The last gear before a micro servo's output turns on a fixed 0.6 mm pin that ends 2.55 mm above the gear below, the datum for all heights here. An 11-tooth pinion of module 0.1233, shifted out by 0.35 module, drives it at a ratio of 37:11 between 0 and 1.05, and it drives the output's 28-tooth wheel of module 0.16, shifted in by 0.25, at 28:9 between 1.23 and 3.41; both axes are 2.96 mm away on the same side, with a 25° pressure angle. The 11-tooth pinion's own wheel, 4.87 mm across, turns under this gear with its top at -0.15. The output takes 9.8 mN m at stall, the lid offers a thrust face at 3.53 with a 0.92 mm blind hole up to 4.08, the room is 5.0 mm wide, and 200,000 gears are wanted yearly.

This pinion bears the train's greatest tooth force: 9.8 / 2.24 = 4.4 N. With a 3.4 factor for form and notch, 2.1 mm of full face at module 0.16 gives 44 MPa. Acetal yields at 65 MPa, so it will do, injection moulded in one piece.

The force acts high on a thin pin, which alone would bend by several hundredths of a millimetre. So the pinion's upper end is solid and carries a 0.90 mm journal that runs in the lid's blind hole. The solid end also ties together the rim round the bore, which is only 0.25 mm thick at the tooth roots.

The 0.62 mm bore stops at 2.85, so the pin has 0.3 mm of spare length. The wheel has 37 teeth, is 1.05 mm thick and has a shallow recess in its web. A well in the underside keeps the gate's stub off the driving gear's wheel, which turns 0.15 mm below.

CAD program (build123d, mm):

```python
"""Third gear. Its web is recessed, and its long pinion drives the output. The pinion's solid end ties the rim together and runs in the lid, which so steadies the pin."""

import math
from collections import namedtuple
from build123d import *

BOTTOM_H = 4.0
MIDDLE_H = 6.2
UPPER_SEAM = BOTTOM_H + MIDDLE_H
CENTRES = 2.96
SEAT_D = 0.92
SEAT_H = 0.55
PRESSURE_ANGLE, BACKLASH = 25, 0.015
PINION_ADDENDUM, WHEEL_ADDENDUM, TIP_CLEARANCE, ROOT_ROUND = 0.92, 1.08, 0.15, 0.35  # in modules
Mesh = namedtuple("Mesh", "centres pinion wheel shift")  # the pinion is shifted out and the wheel in by as much, so the centres are true
THIRD_MESH = Mesh(CENTRES, 11, 37, 0.35)  # module 0.123
LAST_MESH = Mesh(CENTRES, 9, 28, 0.25)  # module 0.16
WHEEL_T, THIRD_WHEEL_T, OUTPUT_T, WHEEL_GAP = 0.65, 1.05, 2.18, 0.15
THIRD_CAP_T = 0.6  # the solid end of the last pinion
WEB_D, WEB_HUB_D, WEB_DEPTH = 3.4, 2.0, 0.15
GATE_R, GATE_WELL_D, GATE_WELL_H = 1.5, 0.8, 0.3  # a well under each compound gear keeps the gate's stub below the face
PIN_BORE = 0.62
RUN_PLAY = 0.02
END_FLOAT, LEAD_IN, TOOTH_LEAD_IN = 0.08, 0.08, 0.12
OUTPUT_FLOAT = 0.12  # under the lid's thrust face
WASHER_T = 0.1
WASHER_FLOAT = 0.08
DECK_SINK = 0.75
THRUST_H = 0.1
DECK_TOP = UPPER_SEAM - DECK_SINK
FIRST_Z = DECK_TOP + THRUST_H
SECOND_Z = FIRST_Z + WHEEL_T + WHEEL_GAP
THIRD_Z = SECOND_Z + WHEEL_T + WHEEL_GAP
WASHER_Z = THIRD_Z + THIRD_WHEEL_T
OUTPUT_Z = WASHER_Z + WASHER_T + WASHER_FLOAT
TRAIN_TOP = OUTPUT_Z + OUTPUT_T + OUTPUT_FLOAT - END_FLOAT
UP = (Align.CENTER, Align.CENTER, Align.MIN)
WAYS = (-1, 0, 1)


def polar(radius, degrees):
    return radius * math.cos(math.radians(degrees)), radius * math.sin(math.radians(degrees))


def gear_outline(module, teeth, shift, addendum, dedendum, first_tooth):
    """Involute spur teeth, one of them centred on the angle first_tooth; each gear gives half of the backlash."""
    alpha = math.radians(PRESSURE_ANGLE)
    pitch = module * teeth / 2
    base, tip, root = pitch * math.cos(alpha), pitch + module * (addendum + shift), pitch - module * (dedendum - shift)
    thickness = module * (math.pi / 2 + 2 * shift * math.tan(alpha)) - BACKLASH / 2
    foot = max(base, root + module * ROOT_ROUND)

    def half_angle(radius):
        roll = math.acos(min(base / radius, 1))
        return math.degrees(thickness / (2 * pitch) + math.tan(alpha) - alpha - math.tan(roll) + roll)

    with BuildSketch() as outline:
        with BuildLine():
            for k in range(teeth):
                middle, step = first_tooth + k * 360 / teeth, 360 / teeth
                for side in (-1, 1):
                    ThreePointArc(*[polar(r, middle + side * half_angle(r)) for r in (foot, (foot + tip) / 2, tip)])
                ThreePointArc(*[polar(tip, middle + side * half_angle(tip)) for side in WAYS])
                ThreePointArc(polar(foot, middle + half_angle(foot)), polar(root, middle + step / 2), polar(foot, middle + step - half_angle(foot)))
        make_face()
    return outline.sketch


def module_of(mesh):
    return 2 * mesh.centres / (mesh.pinion + mesh.wheel)


def wheel_outline(mesh, toward):
    """The wheel of a mesh, with a gap toward its pinion."""
    return gear_outline(module_of(mesh), mesh.wheel, -mesh.shift, WHEEL_ADDENDUM, PINION_ADDENDUM + TIP_CLEARANCE, toward + 180 / mesh.wheel)


def pinion_blank(mesh, toward, height):
    """The pinion of a mesh, with a tooth toward its wheel; the teeth's upper ends are chamfered to lead the wheel in."""
    outline = gear_outline(module_of(mesh), mesh.pinion, mesh.shift, PINION_ADDENDUM, WHEEL_ADDENDUM + TIP_CLEARANCE, toward)
    tip = module_of(mesh) * (mesh.pinion / 2 + PINION_ADDENDUM + mesh.shift)
    with BuildPart() as pinion:
        extrude(outline, amount=height)
        with BuildSketch(Plane.XZ):
            with Locations((tip + TOOTH_LEAD_IN, height)):
                RegularPolygon(2 * TOOTH_LEAD_IN, 4)
        revolve(axis=Axis.Z, mode=Mode.SUBTRACT)
    return pinion.part


def compound_gear(wheel, wheel_t, pinion, bore):
    """A wheel with a pinion on top, which spins on its shaft."""
    with BuildPart() as gear:
        extrude(wheel, amount=wheel_t)
        add(pinion)
        Hole(bore / 2)
        Cone(bore / 2 + LEAD_IN / 4, bore / 2, LEAD_IN, align=UP, mode=Mode.SUBTRACT)
        with Locations((-GATE_R, 0)):
            Cylinder(GATE_WELL_D / 2, GATE_WELL_H, align=UP, mode=Mode.SUBTRACT)
    return gear.part


height = TRAIN_TOP - THIRD_Z
with BuildPart() as gear:
    add(compound_gear(wheel_outline(THIRD_MESH, 180), THIRD_WHEEL_T, pinion_blank(LAST_MESH, 180, height), PIN_BORE))
    with BuildSketch(Plane.XY.offset(THIRD_WHEEL_T)):
        Circle(WEB_D / 2)
        Circle(WEB_HUB_D / 2, mode=Mode.SUBTRACT)
    extrude(amount=-WEB_DEPTH, mode=Mode.SUBTRACT)
    with Locations((0, 0, height - THIRD_CAP_T)):
        Cylinder((SEAT_D - RUN_PLAY) / 2, THIRD_CAP_T + SEAT_H, align=UP)
    chamfer(gear.edges().group_by(Axis.Z)[-1], LEAD_IN)

result = gear.part
```
